- Closes a belt drive on the side of a welding robot's forearm against spatter and dust, and comes off for belt work.
- Datum: the driven pulley's axis, on the forearm's milled rim; u along the forearm, v up.
- Rim: 9 mm wide, from 0.5 to 9.5 mm inside an outline drawn tight round four circles: (0.5, 0) R33, (147.5, −19) R14, (147.5, 26) R14, (68.5, 3.9) R36.5.
- M4 threads, 10 mm deep, at (−27.1, −4.6), (70.5, −28), (148, −28), (151.8, 33.9) and (60.9, 34.8).
- A gasket, 0.8 mm when squeezed, lies between.
- Turning parts: 36 mm across at (0, 0) and (127.5, 3). Their screw heads stand 5.7 mm out of the rim.
- 300 a year, from a sand foundry.

The cover has to clear parts that stand 5.7 mm proud, over an outline that no stock shape follows. A shallow dish cast in A356 does both, and aluminium stands up to spatter.

The dish is 11 mm high with a 3.5 mm top, so it is 7.5 mm deep inside. With the gasket that is 8.3 mm above the forearm's rim, or 2.6 clear of the screw heads.

A 6 mm rim carries the five screws and stays stiff enough between them to press the gasket. Each hole has a shallow spot face, because a cast surface would tilt the screw head.

It is cast rim down. The rim's edge leans 3° and the dish's sides 2°, so the pattern draws. Only the joint face and the screw holes are milled. The joint's outer edge gets a 0.5 mm chamfer in the same set-up, since hands meet it.

The part in CadQuery (millimetres):

```python
"""Short cover.

The joint face is x = 0 and the dish rises toward +x. The driven pulley's axis is at y = 216.5, z = 57; u runs along +y and v along +z.
"""

import math
import cadquery as cq

STOCK = 3
EDGE_BREAK = 0.5  # the chamfer on cut edges that a hand meets
CHAMFER_PAST = 0.4  # how far its cutter reaches past the wall
CLEARANCE = {4: 4.5}
COUNTERBORE = {4: 8}


def tan(degrees):
    return math.tan(math.radians(degrees))


def polar(r, angle, centre):
    return centre[0] + r * math.cos(math.radians(angle)), centre[1] + r * math.sin(math.radians(angle))


def inset(outline, by):
    return [(u, v, r - by) for u, v, r in outline]


def wrap(outline, level=0):
    """A thread wrapped round a list of circles (u, v, r), anticlockwise, at a level along x."""
    pairs = list(zip(outline, outline[1:] + outline[:1]))
    out = [math.degrees(math.atan2(b[1] - a[1], b[0] - a[0]) - math.asin((b[2] - a[2]) / math.dist(a[:2], b[:2]))) - 90 for a, b in pairs]
    edges = []
    for k, (a, b) in enumerate(pairs):
        sweep = (out[k] - out[k - 1]) % 360
        arc = [cq.Vector(level, *polar(a[2], out[k - 1] + sweep * t, a)) for t in (0, 0.5, 1)]
        edges.append(cq.Edge.makeThreePointArc(*arc))
        edges.append(cq.Edge.makeLine(arc[2], cq.Vector(level, *polar(b[2], out[k], b))))
    return cq.Wire.assembleEdges(edges)


def prism(outline, a, b):
    return cq.Workplane("YZ").add(wrap(outline, a)).toPending().extrude(b - a)


def drafted(outline, parting, end, draft):
    """A prism that narrows from the parting to the end."""
    wires = [wrap(inset(outline, abs(level - parting) * tan(draft)), level) for level in sorted((parting, end))]
    return cq.Workplane(obj=cq.Solid.makeLoft(wires, True))


RIM_W = 10
FAR_OUTLINE = [(217, 57, 33), (364, 38, 14), (364, 83, 14), (285, 60.9, 36.5)]


def on_rim(outline, *places):
    """Screw spots in the middle of a rim, each at a share of its length."""
    line = wrap(inset(outline, RIM_W / 2))
    points = [line.positionAt(t) for t in places]
    return [(round(p.y, 1), round(p.z, 1)) for p in points]


SHORT_SCREWS = on_rim(FAR_OUTLINE, 0.1, 0.34, 0.51, 0.66, 0.86)
COVER_RIM_T, COVER_WALL = 6, 3.5
SHORT_COVER_H = 11


def make_short_cover():
    """A flat dish with a screwed rim."""
    # outer
    rim = drafted(inset(FAR_OUTLINE, -0.3), -STOCK, COVER_RIM_T, draft=3).edges(">X").fillet(2)
    dish = drafted(inset(FAR_OUTLINE, RIM_W - 0.5), COVER_RIM_T - 1, SHORT_COVER_H, draft=2).edges(">X").fillet(2.5)
    cover = rim.union(dish)
    seam = cover.faces("+X").faces("<X").val().innerWires()[0].Edges()
    cover = cover.newObject(seam).fillet(2)

    # room
    room = drafted(inset(FAR_OUTLINE, RIM_W + 2.5), -STOCK - 1, SHORT_COVER_H - COVER_WALL, draft=2).edges(">X").fillet(1.5)
    cover = cover.cut(room)

    # joint face
    cover = cover.cut(prism(inset(FAR_OUTLINE, -2), 0, -STOCK - 1))

    # the outer edge of the joint face, broken at 45 degrees
    foot = EDGE_BREAK + CHAMFER_PAST
    wide = inset(FAR_OUTLINE, STOCK * tan(3) - 0.3 - CHAMFER_PAST)
    cover = cover.cut(prism(wide, 0, foot).cut(drafted(wide, foot, 0, draft=45)))

    # screws
    return (
        cover.copyWorkplane(cq.Workplane("YZ", origin=(COVER_RIM_T + SHORT_COVER_H, 0, 0)))
        .pushPoints(SHORT_SCREWS)
        .cboreHole(CLEARANCE[4], COUNTERBORE[4], SHORT_COVER_H + 1)
    )


result = make_short_cover()
```
